A fox-shaped speaker needs a pointed left ear on its box-shaped head. The ear opens to the front and leans outward. 50,000 are needed a year.

Datum: the head's centre, with x outward, y to the rear and z up, in mm.

- The head's top lies at z = 24.3 and rounds into the side with a radius of 9 from x = 18.5. That height holds at y = -8: top and side draw in 0.75 degrees toward the rear.
- The top wall is 1.8 thick and has two 2.0 holes, at (8.4, -8) and (17.5, -0.2). Another part lies below it from z = 21.6.
- The ear must hide a window in the top at x 10.4 to 13.8, y -9.4 to -7.
- It may reach x = 42 and z = 54, where the gift box begins.
- A knock of 20 N to the rear, at z = 37, must not break it off.

The knock acts 12.7 mm above the head's top, so the root must carry about 254 N mm. The root is therefore about 14 mm deep from front to back, which gives the glue a long base against that moment. Its underside follows the head's top and rounded corner.

ABS suits the moulding and the glue. Two pegs of 1.8 mm enter the holes and fix both place and angle. They end at z = 21.9, just clear of the part below.

The ear leans out 33 degrees. Its front is hollowed, which gives the look and leaves a rear wall of about 2 mm above the root. The thick inner side, which hides the window, is cored from below with a tapered hole, 3.0 mm wide at its mouth, against sink marks.

The part in build123d (millimetres):

```python
"""Left ear."""

import functools
import math
from bisect import bisect
from itertools import accumulate
from build123d import *

DRAFT = 0.75  # degrees, on the head; the ear's outlines lean in by twice as much
HEAD_W, HEAD_H, HEAD_R = 55, 49, 9
HEAD_D = 45
EAR_ROOT, EAR_LEAN = (17.5, -8, 17.5), 33
EAR_ROWS = [
    (-3.5, -10.6, 10.2, -4.5, 10.6, (2.2, 3), 0),
    (-1.5, -12.5, 12, -4.5, 10.6, (2.2, 3), 0),
    (1, -13.1, 12.7, -4.5, 10.6, (2.2, 3), 0),
    (6, -11.6, 11.9, -4.2, 9.8, (2.2, 3), 0),
    (12, -8.6, 9.7, -3.6, 8.2, (2.2, 3), 0),
    (17, -6.8, 7.2, -2.9, 6.5, (2.2, 3), 0),
    (21, -5.1, 4.9, -2.3, 4.9, (2.2, 3), 0),
    (25.8, -4, 3.3, -1.8, 3.8, (2.2, 3), 0),
]
EAR_TIP = 3
EAR_HOLLOW_ROWS = [
    (-4.5, -5.8, 8.6, -9, 7.6, 2.1, -5),
    (5, -6.9, 10.1, -9, 7.8, 2.1, -4.6),
    (12, -6.6, 8.6, -8, 6.2, 2.1, -4),
    (17, -5.7, 6.4, -7, 4.6, 2.1, -3.3),
    (21, -4.3, 4.2, -6, 3.1, 2.1, -2.7),
    (25, -3.4, 2.8, -5, 2.1, 2.1, -2.2),
]
EAR_HOLLOW_TIP = 2.5
EAR_PEGS, EAR_PEG_D, EAR_PEG_L = [(8.4, -8), (17.5, -0.2)], 1.8, 2.6
EAR_CORE_AT, EAR_CORE_D, EAR_CORE_H = (12, -6.2), 3.2, 2.6


def sin(degrees):
    return math.sin(math.radians(degrees))


def cos(degrees):
    return math.cos(math.radians(degrees))


def tan(degrees):
    return math.tan(math.radians(degrees))


def head_inset(y):
    """How far the head's draft has drawn its sides in at y."""
    return (y + HEAD_D / 2) * tan(DRAFT)


FRONT, BACK = -HEAD_D / 2, HEAD_D / 2
EAR_FRAME = Plane(EAR_ROOT, x_dir=(sin(EAR_LEAN), 0, cos(EAR_LEAN)), z_dir=(0, 1, 0))


def rearward(y):
    """A sketch plane at y that looks to the rear; its axes are -x and z."""
    return Plane((0, y, 0), x_dir=(-1, 0, 0), z_dir=(0, 1, 0))


def posts(plane, spots, d, length, taper=0.5, mouth=0, foot=0):
    """Round bosses, pins or holes that stand on a plane. mouth: a hole's lead-in at the plane; foot: a boss's blend into it."""
    root, tip, flare = d / 2, d / 2 - length * tan(taper), mouth or foot
    rim, side = (root + flare, 0), (root - flare * tan(taper), flare)
    with BuildPart() as one:
        with BuildSketch(Plane.XZ):
            with BuildLine():
                Polyline(side, (tip, length), (0, length), (0, 0), rim)
                if foot:
                    RadiusArc(rim, side, 1.05 * foot)
                elif mouth:
                    Line(rim, side)
            make_face()
        revolve(axis=Axis.Z)
    with BuildPart() as part:
        with Locations(*[plane.location * Pos(*spot) for spot in spots]):
            add(one.part)
    return part.part


def oval(x, y0, y1, z0, z1, n, mid):
    """The outline across X at x: y0 to y1 wide at height mid, z0 to z1 high. n: 2 an ellipse, 5 nearly square, as (above, below). Both halves lean in from mid, for draft."""
    y, half, edges = (y0 + y1) / 2, (y1 - y0) / 2, []
    turns = [k * math.pi / 400 for k in range(401)]
    for high, power in zip((z1 - mid, z0 - mid), n if isinstance(n, tuple) else (n, n)):
        lean = tan(2 * DRAFT) * abs(high)
        rise = [abs(math.sin(t)) ** (2 / power) if 0 < k < 400 else 0 for k, t in enumerate(turns)]
        fine = [Vector(x, y + (half - lean * r) * math.copysign(abs(math.cos(t)) ** (2 / power), math.cos(t)), mid + high * r) for t, r in zip(turns, rise)]
        run = [0, *accumulate((b - a).length for a, b in zip(fine, fine[1:]))]
        spots = [(bisect(run, s := run[-1] * k / 16) - 1, s) for k in range(1, 16)]
        points = [fine[0], *(fine[i] + (fine[i + 1] - fine[i]) * ((s - run[i]) / (run[i + 1] - run[i])) for i, s in spots), fine[-1]]
        ways = [Vector(0, -lean, way * high).normalized() * (run[-1] / 16) for way in (1, -1)]
        edges.append(Edge.make_spline(points, ways, parameters=list(range(17)), scale=False))
    return Wire(edges)


def dome(row, depth):
    """Rows that close an end over depth, from its tip inward."""
    x, y0, y1, z0, z1, n, mid = row
    y = (y0 + y1) / 2
    return [(x + depth * (1 - math.sqrt(1 - f * f)), y + (y0 - y) * f, y + (y1 - y) * f, mid + (z0 - mid) * f, mid + (z1 - mid) * f, n, mid) for f in (0.1, 0.3, 0.5, 0.7, 0.85, 0.95)]


def even(rows, count):
    """Rows at even steps, on curves that pass through the given ones and never overshoot them."""
    flat = [(*r[:5], *(r[5] if isinstance(r[5], tuple) else (r[5], r[5])), r[6]) for r in rows]
    steps = [math.hypot(b[0] - a[0], max(abs(v - u) for u, v in zip(a[1:5], b[1:5]))) for a, b in zip(flat, flat[1:])]
    rates = [[(v - u) / h for u, v in zip(a, b)] for a, b, h in zip(flat, flat[1:], steps)]
    slopes = [rates[0], *([2 * p * q / (p + q) if p * q > 0 else 0 for p, q in zip(a, b)] for a, b in zip(rates, rates[1:])), rates[-1]]
    out = []
    for i in range(count):
        s, k = i * sum(steps) / (count - 1), 0
        while k < len(steps) - 1 and s > steps[k]:
            s, k = s - steps[k], k + 1
        t, h = s / steps[k], steps[k]
        r = [(1 + 2 * t) * (1 - t) ** 2 * a + t * (1 - t) ** 2 * h * p + t * t * (3 - 2 * t) * b + t * t * (t - 1) * h * q for a, b, p, q in zip(flat[k], flat[k + 1], slopes[k], slopes[k + 1])]
        out.append((*r[:5], (r[5], r[6]), r[7]))
    return out


def sculpt(frame, rows, start=0, end=0, count=22):
    """A smooth solid along the frame's X through rows; start and end are the depths of domes that close it."""
    rows = (dome(rows[0], start) if start else rows[:1]) + rows[1:-1] + (dome(rows[-1], -end)[::-1] if end else rows[-1:])
    return Solid.make_loft([frame * oval(*row) for row in even(rows, count)])


@functools.cache
def head_body(inset=0, start=FRONT, end=BACK):
    """The head's drafted box from start to end, drawn in by inset."""
    inset += head_inset(start)
    with BuildPart() as part:
        with BuildSketch(rearward(start)):
            RectangleRounded(HEAD_W - 2 * inset, HEAD_H - 2 * inset, HEAD_R - inset)
        extrude(amount=end - start, taper=DRAFT)
    return part.part


def ear_core():
    return posts(Plane.XY.offset(HEAD_H / 2 - 1), [EAR_CORE_AT], EAR_CORE_D, EAR_CORE_H + 1, 8)


@functools.cache
def make_left_ear():
    with BuildPart() as part:
        add(sculpt(EAR_FRAME, EAR_ROWS, end=EAR_TIP))
        add(sculpt(EAR_FRAME, EAR_HOLLOW_ROWS, end=EAR_HOLLOW_TIP), mode=Mode.SUBTRACT)
        add(head_body(), mode=Mode.SUBTRACT)
        # The thick side is cored out from below; two pegs locate and clock the ear
        add(ear_core(), mode=Mode.SUBTRACT)
        with Locations(*[(x, y, HEAD_H / 2 - EAR_PEG_L) for x, y in EAR_PEGS]):
            Cylinder(EAR_PEG_D / 2, EAR_PEG_L, align=(Align.CENTER, Align.CENTER, Align.MIN))
        chamfer(part.edges().filter_by(GeomType.CIRCLE).filter_by_position(Axis.Z, HEAD_H / 2 - EAR_PEG_L - 0.01, HEAD_H / 2 - EAR_PEG_L + 0.01), 0.3)
    return part.part


result = make_left_ear()
```
